We need a holder for the radio receiver in a quadcopter's tail, 300 a year.

It sits between two soft side walls, 20 mm apart, on two metal cross posts that run from wall to wall. The posts are 5 mm thick and 18 mm apart between centres; the line through them slopes down towards the rear at 28 degrees. Take the front post's axis as zero and measure along that slope.

The receiver is 10 x 10 mm and 3 mm thick, weighs 0.6 g, and has a ceramic aerial standing 3.5 mm off one face. Four wires, 0.8 mm thick, are soldered to the same face and run forward to the flight controller. The aerial must look down, away from the frame and battery. The receiver should lie midway between the posts and be protected from knocks in front and behind. Nothing may rattle, and the tail is struck often.

The tray is moulded in TPU, which cushions the receiver and lets the posts be pushed in tight. Two thick blocks surround the posts. Their bores are 4.8 mm, so they grip a 5 mm post with 0.2 mm of stretch, and at least 1.3 mm of material remains round them.

A 1.8 mm floor joins the blocks near their upper side. This leaves a recess below, 10.4 mm long and 5.8 mm deep, midway between the posts. The receiver sticks to the floor's underside on foam tape, with 0.2 mm to spare at each end. The blocks shield it fore and aft. The aerial's last 0.7 mm stands out below, plus the tape's thickness: 1.7 mm with 1 mm tape. The wires are also exposed where they pass under the front block.

The tray is 20.2 mm wide, so the side walls squeeze it and it cannot rattle. On top are a low lip at the front and a higher one at the rear, and a slot of 3 by 8 mm goes through the floor. The receiver covers this slot, so the wires don't use it.

The model, in CadQuery:

```python
"""Tail tray. An open seat, squeezed between the tail sides. The receiver hangs under it, with its aerial clear of the frame.

Drawn in its place in the aircraft: x is left, y is aft, z is up, and the front post's axis is at y 95, z 21.5.
The rows of TRAY are measured from that axis, along the slope and square to it.
"""

import math
import cadquery as cq

SQUEEZE = 0.2  # the bores are this much smaller than the posts, and the tray this much wider than the gap between the walls
POST_D = 5
SLEEVE_BORE = POST_D - SQUEEZE
TRAY_W = 20
TRAY_Y = 95
TRAY_Z = 21.5
TRAY_SLOPE = 28
TRAY_PITCH = 18
TRAY_UNDER, TRAY_SLOT_AT, TRAY_SLOT = 2, 7.5, (3, 8)
TRAY = [(-3.7, -3.8, 3), (3.8, -3.8, 3), (3.8, TRAY_UNDER, 0), (14.2, TRAY_UNDER, 0), (14.2, -3.8, 3), (22.3, -3.8, 3), (22.3, 7.5, 0.8), (20, 7.5, 0.5), (20, 3.8, 0), (-1.3, 3.8, 0),
        (-1.3, 5.4, 0.5), (-3.7, 5.4, 0.5)]


def turned(u, v, angle):
    a = math.radians(angle)
    return u * math.cos(a) - v * math.sin(a), u * math.sin(a) + v * math.cos(a)


TRAY_PLANE = cq.Plane(origin=(0, TRAY_Y, TRAY_Z), xDir=(0, *turned(1, 0, -TRAY_SLOPE)), normal=(1, 0, 0))

tray = (
    cq.Workplane(TRAY_PLANE)
    .polyline([row[:2] for row in TRAY])
    .close()
    .extrude((TRAY_W + SQUEEZE) / 2, both=True)
)
for u, v, radius in TRAY:
    if radius:
        corner = TRAY_PLANE.toWorldCoords((u, v, 0)).toTuple()
        tray = tray.edges("|X").edges(cq.selectors.NearestToPointSelector(corner)).fillet(radius)

bores = (
    cq.Workplane(TRAY_PLANE)
    .pushPoints([(0, 0), (TRAY_PITCH, 0)])
    .circle(SLEEVE_BORE / 2)
    .extrude(TRAY_W, both=True)
)
# slot through the floor, covered by the receiver
slot = cq.Workplane(TRAY_PLANE).center(TRAY_SLOT_AT, 3).box(TRAY_SLOT[0], 4, TRAY_SLOT[1])

result = tray.cut(bores).cut(slot)
```
